Between a crawler's front gearbox and its right steering hub runs an axle tube with a turning 5 mm shaft inside. Distances are outward from the car's middle; angles count about the axle, upward from the gearbox's own rearward line, which itself rises 10° toward the car's rear.

- Gearbox: face at 32.5 mm, 15 mm bore, M2.5 threads on radius 10.5 at 60, 180 and 300°.
- Output bearing, 12 mm outside, held by the tube at 31 to 34.5 mm.
- Hub: 10.99 mm bore, from 66 to 74.5 mm, with M2.5 screws at 69.8 mm, at 55 and 235°.
- Link bracket: flat base 5.5 mm from the axis, facing -5°, from 49.5 to 64 mm; M2.5 screws at 60.5 mm, 4.2 to each side.

A side knock on the tyre bends the tube with 3.65 N m. Mud and water. Make 150 a year.

Everything but the flange's outline and the bracket's flat is round about one axis, so I turn the tube from 7075 bar and mill the rest. The strong alloy is for the short M2.5 threads, which are loosened at repairs.

The spigot reaches in to 31 mm. The bearing's 11.99 mm seat starts there and runs on into the flange. The flange is 3.5 mm thick, with a lobe at each screw. The plain length is 13 mm outside and 5.5 inside, which clears the shaft by 0.25 mm all round.

A 16.5 mm collar from 56.5 to 66 mm does two jobs: its end is the hub's stop, and it makes the bracket's flat 12.3 mm wide. The bracket's threads pass only 0.4 mm beside the bore, so the bore can't grow.

The hub's seat is 10.965 mm. Across its two screw holes the knock gives 3650/77 = 47 MPa at most.

The part in FreeCAD (millimetres):

```python
"""Front right tube. z runs outward from the car's middle, x along the gearbox's rearward line and y down, so the brief's upward angles turn from x toward -y."""

import FreeCAD as App
import Part
from FreeCAD import Vector
from math import acos, atan2, cos, degrees, dist, radians, sin


def polar(centre, radius, angle):
    return (centre[0] + radius * cos(radians(angle)), centre[1] + radius * sin(radians(angle)))


HOUSING_TILT = 10  # the front gearbox rises toward the rear
CASTER = 25
KINGPIN_X = 87
EDGE = 0.3  # lead-in chamfer
PLAY = 0.05
CLEAR = {2: 2.2, 2.5: 2.7, 3: 3.2, 4: 4.2}
PITCH = {2: 0.4, 2.5: 0.45, 3: 0.5, 4: 0.7}
SPOOL_BEARING = (8, 12, 3.5)
AXLE_BEARING = (5, 11, 4)
SEAT_GRIP = 0.01
SPOOL_SEAT, AXLE_SEAT = (size[1] - SEAT_GRIP for size in (SPOOL_BEARING, AXLE_BEARING))
COUNTER_WHEEL = (0.6, 41, -0.3, 8, 12)
SPOOL_NEAR = COUNTER_WHEEL[3] - 0.5  # the spool's near bearing lies close beside the counter wheel, which keeps the front box's nose narrow
AXLE = (0, 0)
SPIGOT_D, FLANGE_PCR, FLANGE_SCREWS = 15, 10.5, (60, 180, 300)
CASE_FILLET = 3.1
FRONT_CASE_X = -38.5
FLANGE_STEP = (FLANGE_PCR / 2, 6)
TUBE_BORE, COLLAR_D, FLAT = 5.5, 16.5, 5.5
FLANGE_R, LOBE_R = 10.5, 2.8
FRONT_TUBE_D, FRONT_COLLAR = 13, (56.5, 66)
MOUNT_L = 14.5
MOUNT_SCREW = (11, 4.2)  # along from the ear's inner face, to each side
FRONT_MOUNT = (49.5, 5)  # x of the ear's inner face, direction from the rear
HUB_MOUTH = -7.5
HUB_LIP = 1
HUB_SCREW_X = -17.2
TUBE_END = KINGPIN_X + HUB_MOUTH - HUB_LIP - AXLE_BEARING[2]


def lobed(lobes, radius):
    """The outline round a ring of discs (centre, radius), counter-clockwise, with a fillet between each and the next."""
    way = lambda a, b: degrees(atan2(b[1] - a[1], b[0] - a[0]))
    fillets, edges = [], []
    for (a, ra), (b, rb) in zip(lobes, lobes[1:] + lobes[:1]):
        lean = degrees(acos(((ra + radius) ** 2 + dist(a, b) ** 2 - (rb + radius) ** 2) / (2 * (ra + radius) * dist(a, b))))
        fillets.append(polar(a, ra + radius, way(a, b) - lean))
    arc = lambda c, r, start, sweep: Part.Arc(*(Vector(*polar(c, r, start + sweep * t), 0) for t in (0, 0.5, 1))).toShape()
    for k, (c, r) in enumerate(lobes):
        before, after, following = fillets[k - 1], fillets[k], lobes[(k + 1) % len(lobes)][0]
        edges.append(arc(c, r, way(c, before), (way(c, after) - way(c, before)) % 360))
        edges.append(arc(after, radius, way(after, c), -((way(after, c) - way(after, following)) % 360)))
    return Part.Face(Part.Wire(edges))


def bore(shape, plane, places, d, depth):
    """Plain holes, down from a plane."""
    for u, v in places:
        hole = Part.makeCylinder(d / 2, depth, Vector(u, v, -depth))
        shape = shape.cut(hole.transformed(plane.toMatrix()))
    return shape


def tap_drill_depth(d, depth):
    return depth + 2 * PITCH[d]


def tapped(shape, plane, places, d, depth):
    """Blind threads, down from a plane, with the tap drill running on below them."""
    shape = bore(shape, plane, places, d, depth)
    return bore(shape, plane, places, d - PITCH[d], tap_drill_depth(d, depth))


def level(z):
    return App.Placement(Vector(0, 0, z), App.Rotation())


def toward(side, angle, distance, z):
    """A plane in a tube's frame, at a distance from its axis; the angle counts from the rear, upward."""
    way = Vector(cos(radians(angle)), side * sin(radians(angle)), 0)
    along = Vector(0, 0, 1)
    return App.Placement(way * distance + Vector(0, 0, z), App.Rotation(along, way.cross(along), way, "ZXY"))


HUB_SCREW_ANGLES = [90 - CASTER - HOUSING_TILT + turn for turn in (0, 180)]
MOUNT_THREAD_L = 4.3

x, side, flange, spigot = FRONT_CASE_X + FLANGE_STEP[1], -1, 3.5, SPOOL_NEAR - FLANGE_STEP[1]
face = x * side
ear, angle = FRONT_MOUNT[0], FRONT_MOUNT[1] - HOUSING_TILT
holes = [polar(AXLE, FLANGE_PCR, a) for a in FLANGE_SCREWS]

# Half the section of the turned piece, as (radius, z) corners
start = face - spigot
depth = start + SPOOL_BEARING[2]
spigot_r = (SPIGOT_D - PLAY / 2) / 2
rim = FLANGE_PCR + LOBE_R
spare = 1  # the flange blank's chamfers run on this far beyond the lobes' tips
collar_r = COLLAR_D / 2
end_r = (AXLE_SEAT - PLAY / 2) / 2
outside = [
    (spigot_r - EDGE, start),
    (spigot_r, start + EDGE),
    (spigot_r, face),
    (rim - EDGE, face),
    (rim + spare, face + EDGE + spare),
    (rim + spare, face + flange - EDGE - spare),
    (rim - EDGE, face + flange),
    (FRONT_TUBE_D / 2, face + flange),
    (FRONT_TUBE_D / 2, FRONT_COLLAR[0]),
    (collar_r - EDGE, FRONT_COLLAR[0]),
    (collar_r, FRONT_COLLAR[0] + EDGE),
    (collar_r, FRONT_COLLAR[1] - EDGE),
    (collar_r - EDGE, FRONT_COLLAR[1]),
    (end_r, FRONT_COLLAR[1]),
    (end_r, TUBE_END - EDGE),
    (end_r - EDGE, TUBE_END),
]
seat_r = SPOOL_SEAT / 2
shoulder_r = (SPOOL_BEARING[1] - 1.5) / 2
recess_r = (AXLE_BEARING[1] - 3) / 2
inside = [
    (seat_r + EDGE, start),
    (seat_r, start + EDGE),
    (seat_r, depth),
    (shoulder_r, depth),
    (shoulder_r, depth + 0.5),
    (TUBE_BORE / 2, depth + 0.5),
    (TUBE_BORE / 2, TUBE_END - 0.5),
    (recess_r, TUBE_END - 0.5),
    (recess_r, TUBE_END - 0.125),
    (recess_r + 0.125, TUBE_END),
]
corners = [Vector(r, 0, z) for r, z in outside + inside[::-1]]
section = Part.Face(Part.makePolygon(corners + corners[:1]))
tube = section.revolve(Vector(0, 0, 0), Vector(0, 0, 1), 360)

# Flange outline and its screw holes
outline = lobed([lobe for hole in holes for lobe in ((hole, LOBE_R), (AXLE, FLANGE_R))], CASE_FILLET)
outline.translate(Vector(0, 0, face - 1))
waste = Part.makeCylinder(rim + 2 * spare, flange + 2, Vector(0, 0, face - 1))
waste = waste.cut(outline.extrude(Vector(0, 0, flange + 2)))
tube = tube.cut(waste)
tube = bore(tube, level(face + flange), holes, CLEAR[2.5], flange)

# Link mount's flat and threads
span = (ear - 0.2, ear + MOUNT_L + 2.2)
flat = Part.makeBox(span[1] - span[0], COLLAR_D, COLLAR_D, Vector(0, -COLLAR_D / 2, 0))
tube = tube.cut(flat.transformed(toward(side, angle, FLAT, span[0]).toMatrix()))
tube = tapped(tube, toward(side, angle, FLAT, ear), [(MOUNT_SCREW[0], way * MOUNT_SCREW[1]) for way in (1, -1)], 2.5, MOUNT_THREAD_L)

# Hub screws
for a in HUB_SCREW_ANGLES:
    tube = bore(tube, toward(side, a, COLLAR_D / 2, KINGPIN_X), [(HUB_SCREW_X, 0)], 2.5, COLLAR_D / 2)

result = tube
Part.show(result)
```
